On the left end of a laser cutter's gantry we need a housing over the drive motor that also takes the pull of the long cable chain.

Datum: the cable tray's left end, the beam's rear face, the tray's underside. A 10 mm steel plate closes the tray's end. It reaches from 35 to 278.5 behind the beam and up to 113.5; below 77 it runs on to the beam. Its upper corners are rounded 3, and its edges may be tapped. The motor is 80 square, centred 73.5 outwards and 209 back, its top at 107. The chain arrives from below, centred 257 outwards, and fastens at height 42 to a separate floor, which is welded to your part and also closes its outer end at 286.5. Two M4 screws hold the chain there from above, 242 and 272 outwards and 189 back. The chain pulls 100 N lengthwise. Its lines run on under that floor and into the tray, and stay in place when the housing comes off. 200 a year.

If the housing is to come off over live lines, it must be open below. I fold three faces, rear, top and front, from one 1.5 mm DC01 blank and lower them over the end plate; the top clears the motor by 6.5.

From 190 outwards the walls stop at height 42, so chain and lines pass underneath. At the end plate the front wall is notched up to 78, where the plate runs on to the beam.

Three M4 screws hold it, two from above and one from behind, all within reach. The top pair is 200 apart. The chain's 100 N acts about 252 from them, so the couple is 100 × 252/200 = 126 N a screw, little for M4. The chain's own two screws have their heads inside, 70 below the top, and until they are out the housing can't leave the chain and its lines. Under a closed top no key would reach them, so the top has two 10 mm holes straight above them, 242 and 272 outwards and 189 back. A long 2.5 key goes in there, and the heads of 7.6 come out with 1.2 to spare all round. The floor is welded in, which closes the outer end and stiffens the walls. Edges are broken 0.3, then everything is powder coated white.

The part in build123d (millimetres):

```python
"""Chain box. Tows the Y chain, and once that is unscrewed lifts off the left Y motor with all lines left in place.

The brief's datum lies at x = -780 (tray's left end), y = -75 (beam's rear face) and z = 140 (tray's underside); outwards is -x, back is -y.
"""

import math
from build123d import *


class Screws:
    """A row of screws: their heads bear at the points and look along "way"."""
    def __init__(self, kind, d, length, way, points):
        self.kind, self.d, self.length, self.way, self.points = kind, d, length, way, points


BUTTON = "ISO7380"
RIGHT = (1, 0, 0)
FRONT = (0, 1, 0)
REAR = (0, -1, 0)
UP = (0, 0, 1)
BOTH = (1, -1)
CUT = Mode.SUBTRACT
HERE = Location()
CLEARANCE = {2: 2.4, 3: 3.4, 4: 4.5, 5: 5.5, 6: 6.6, 8: 9, 10: 11}
COUNTERBORE = {2: 4.4, 3: 6.5, 4: 8, 5: 9.5, 6: 11, 8: 14.5, 10: 17.5}


def spaced(count, pitch, middle=0):
    return [middle + pitch * (k - (count - 1) / 2) for k in range(count)]


def facing(point, way):
    return Plane(point, z_dir=way).location


THIN = 1.5
EDGE_BREAK = 0.3  # on cut edges that a hand meets
FINGER_GAP = 25
END_PLATE = 10
TRAY_X0 = -780
TRAY_Y0 = -355
TRAY_Z0 = 140
TRAY_Z1 = 217
BOX_X0, BOX_X1, BOX_Y1, BOX_Z0, BOX_Z1 = -1068, -970, -108, 182, 255
BOX_SCREWS = [Screws(BUTTON, 4, 10, UP, [(TRAY_X0 - END_PLATE / 2, y, BOX_Z1) for y in spaced(2, 200, (TRAY_Y0 + BOX_Y1) / 2)]),
              Screws(BUTTON, 4, 10, REAR, [(TRAY_X0 - END_PLATE / 2, TRAY_Y0, TRAY_Z0 + 15)])]
TOW_SCREWS = Screws(BUTTON, 4, 10, UP, [(x, -264, BOX_Z0 + THIN) for x in spaced(2, 30, -1037)])  # hold the chain to the floor
KEY_HOLE = 10  # lets out their heads of 7.6


def block(x0, x1, y0, y1, z0, z1, mode=Mode.ADD):
    with Locations(((x0 + x1) / 2, (y0 + y1) / 2, (z0 + z1) / 2)):
        Box(abs(x1 - x0), abs(y1 - y0), abs(z1 - z0), mode=mode)


def outline(points):
    """A sketch through corners (u, v) or (u, v, radius)."""
    if sum(a[0] * b[1] - b[0] * a[1] for a, b in zip(points, points[1:] + points[:1])) < 0:
        points = points[::-1]
    with BuildSketch() as sketch:
        Polygon(*[p[:2] for p in points], align=None)
        for radius in sorted({p[2] for p in points if len(p) > 2 and p[2]}):
            rounded = [p[:2] for p in points if p[2:] == (radius,)]
            fillet([v for v in sketch.vertices() if any(math.dist((v.X, v.Y), p) < 0.001 for p in rounded)], radius)
    return sketch.sketch


def folded(line, t, radius=None):
    """The section of a sheet of thickness t that is bent along its middle line; a corner may name its own inside radius."""
    ways = [(Vector(b[:2]) - Vector(a[:2])).normalized() for a, b in zip(line, line[1:])]
    sides = {1: [], -1: []}
    for point, before, after in zip(line, ways[:1] + ways, ways + ways[-1:]):
        mitre = Vector(-before.Y - after.Y, before.X + after.X) * (t / 2 / (1 + before.dot(after)))
        turn, inside = before.cross(after).Z, point[2] if len(point) > 2 else radius or t
        for s in BOTH:
            sides[s].append((point[0] + s * mitre.X, point[1] + s * mitre.Y, 0 if abs(turn) < 0.001 else inside + t * (s * turn < 0)))
    return sides[1] + sides[-1][::-1]


def prism(axis, start, end, *outlines, mode=Mode.ADD):
    """Extrudes outlines along an axis; they are drawn in (y, z), (x, z) or (x, y)."""
    plane, way = {"x": (Plane.YZ.offset(start), RIGHT), "y": (Plane.XZ.offset(-start), FRONT), "z": (Plane.XY.offset(start), UP)}[axis]
    extrude([plane * outline(points).face() for points in outlines], amount=end - start, dir=way, mode=mode)


def heads(rows, frames=(HERE,)):
    rows = [rows] if isinstance(rows, Screws) else rows
    return [frame * facing(point, row.way) for frame in frames for row in rows for point in row.points]


def drill(rows, frames, d, below, above=0):
    with Locations(*[head * Pos(0, 0, (above - below) / 2) for head in heads(rows, frames or (HERE,))]):
        Cylinder(d / 2, above + below, mode=CUT)


def clear(row, *frames, counterbore=0):
    """Clearance holes for a row of screws, repeated in each frame."""
    drill(row, frames, CLEARANCE[row.d], row.length)
    if counterbore:
        drill(row, frames, COUNTERBORE[row.d], 0, counterbore)


def break_edges(sheet, size, over=FINGER_GAP):
    """Chamfers the cut edges of a sheet piece that are over so long, on both sides; a size of 0 leaves it as the laser cuts it."""
    if size:
        normals = {}
        for face in sheet.faces():
            for edge in face.edges().filter_by(lambda edge: max(edge.bounding_box().size) > over):
                normals.setdefault(edge, []).append(face.normal_at(edge @ 0.5))
        chamfer([edge for edge, sides in normals.items() if sides[0].get_angle(sides[-1]) > 45], size)


edge_break = EDGE_BREAK

rear, front, top = TRAY_Y0 + THIN / 2, BOX_Y1 - THIN / 2, BOX_Z1 - THIN / 2
with BuildPart() as box:
    prism("x", BOX_X0 + THIN, TRAY_X0, folded([(rear, TRAY_Z0), (rear, top), (front, top), (front, TRAY_Z0)], THIN))
    block(BOX_X0, BOX_X1, TRAY_Y0, BOX_Y1, TRAY_Z0, BOX_Z0, CUT)
    block(TRAY_X0 - END_PLATE, TRAY_X0, BOX_Y1 - THIN, BOX_Y1, TRAY_Z0, TRAY_Z1 + 1, CUT)
    for row in BOX_SCREWS:
        clear(row)
    drill(TOW_SCREWS, (), KEY_HOLE, 0, BOX_Z1 - BOX_Z0)  # through the top, straight above the chain's screws
    break_edges(box.part, edge_break)

result = box.part
```
